Users strap a battery onto a foam pad on a quadcopter's deck. They need a mark that shows how far back it goes. The same part clamps the antenna bracket beneath it.

Datum: centreline x = 0, tail toward +y, bracket's top z = 0, mm.

- The pad ends at y = 65, with its top at z = 3. Friction in the pad holds the battery, so the part takes no push from it.
- Four M3 screws pass down through the part, the 3 mm bracket and a 3 mm plate into press nuts at x = ±5.8 and ±17.4, y = 76.
- The bracket is 55 wide and spans y 69 to 84 here.
- The antenna folds forward over the part, and its plug passes at z = 6.
- Rough handling of the antenna may lift the bracket against the part with about 40 N.
- 12,000 a year.

A plain bar does both jobs. It is 53 mm long, 8 mm wide and 4 mm high, so it stands 1 mm above the pad, enough to see and feel, and leaves 2 mm under the folded antenna's plug.

The screw heads must not stand up into the antenna's path. Pockets 2 mm deep take them, since an M3 button head is 1.65 mm high. That leaves 2 mm of material under each head. The 40 N spreads over four screws, 10 N each, and the bar bears on the bracket along its whole length.

Moulding in glass-filled nylon gives pockets and holes at once, and the sides lean 1 degree for release. The pockets are 6 mm wide, which keeps walls of about 0.9 mm along both edges. The outer two run 3 mm further toward the ends.

CAD program (build123d, mm):

```python
"""Battery stop."""

import math
from build123d import *

DRAFT = 1
BORE_DRAFT = 0.6
M3_CLEAR = 3.2
STOP_W, STOP_Y, STOP_H = 53, (72, 80), 4
STOP_SCREWS = [(x, sum(STOP_Y) / 2) for x in (-17.4, -5.8, 5.8, 17.4)]
ON_FLOOR = (Align.CENTER, Align.CENTER, Align.MIN)


def lean(height, angle=DRAFT):
    return abs(height) * math.tan(math.radians(angle))


def rectangle(u0, u1, v0, v1):
    return [(u0, v0), (u1, v0), (u1, v1), (u0, v1)]


def inset(points, by):
    """The polygon with its sides moved inward; by is one distance, or one for each side."""
    by = by if isinstance(by, list) else [by] * len(points)
    sides = list(zip(points, [*points[1:], points[0]]))
    way = math.copysign(1, sum(a[0] * b[1] - a[1] * b[0] for a, b in sides))
    lines = []
    for (a, b), d in zip(sides, by):
        u, v = way * (a[1] - b[1]) / math.dist(a, b), way * (b[0] - a[0]) / math.dist(a, b)
        lines.append((u, v, u * a[0] + v * a[1] + d))
    return [((c * v - w * b) / (a * v - b * u), (a * w - u * c) / (a * v - b * u)) for (a, b, c), (u, v, w) in zip([lines[-1], *lines], lines)]


def outline(points, plane=Plane.XY, radius=0):
    with BuildSketch(plane) as sketch:
        with BuildLine():
            FilletPolyline(*points, radius=radius, close=True) if radius else Polyline(*points, close=True)
        make_face()
    return sketch.sketch


def drafted(points, plane, height, angle=DRAFT, mode=Mode.ADD, radius=0):
    """A prism on the plane that narrows as it leaves it; angle is one draft, or one for each side."""
    far = [lean(height, side) for side in angle] if isinstance(angle, list) else lean(height, angle)
    loft([outline(points, plane, radius), outline(inset(points, far), plane.offset(height), radius and radius - far)], ruled=True, mode=mode)


def pin(at, way, d, length, angle=BORE_DRAFT, mode=Mode.SUBTRACT):
    """A round boss or cored hole, d across at its start, that narrows along its way."""
    with Locations(Plane(at, z_dir=way)):
        Cone(d / 2, d / 2 - lean(length, angle), length, align=ON_FLOOR, mode=mode) if angle else Cylinder(d / 2, length, align=ON_FLOOR, mode=mode)


def level(z):
    return Plane.XY.offset(z)


UP = (0, 0, 1)

with BuildPart() as stop:
    drafted(rectangle(-STOP_W / 2, STOP_W / 2, *STOP_Y), level(0), STOP_H)
    for x, y in STOP_SCREWS:
        reach = (3 if abs(x) > 10 else 0) + 5
        drafted(rectangle(x - math.copysign(5, x), x + math.copysign(reach, x), y - 3, y + 3), level(STOP_H), -2, mode=Mode.SUBTRACT, radius=1.5)
        pin((x, y, 0), UP, M3_CLEAR + 0.1, 2)

result = stop.part
```
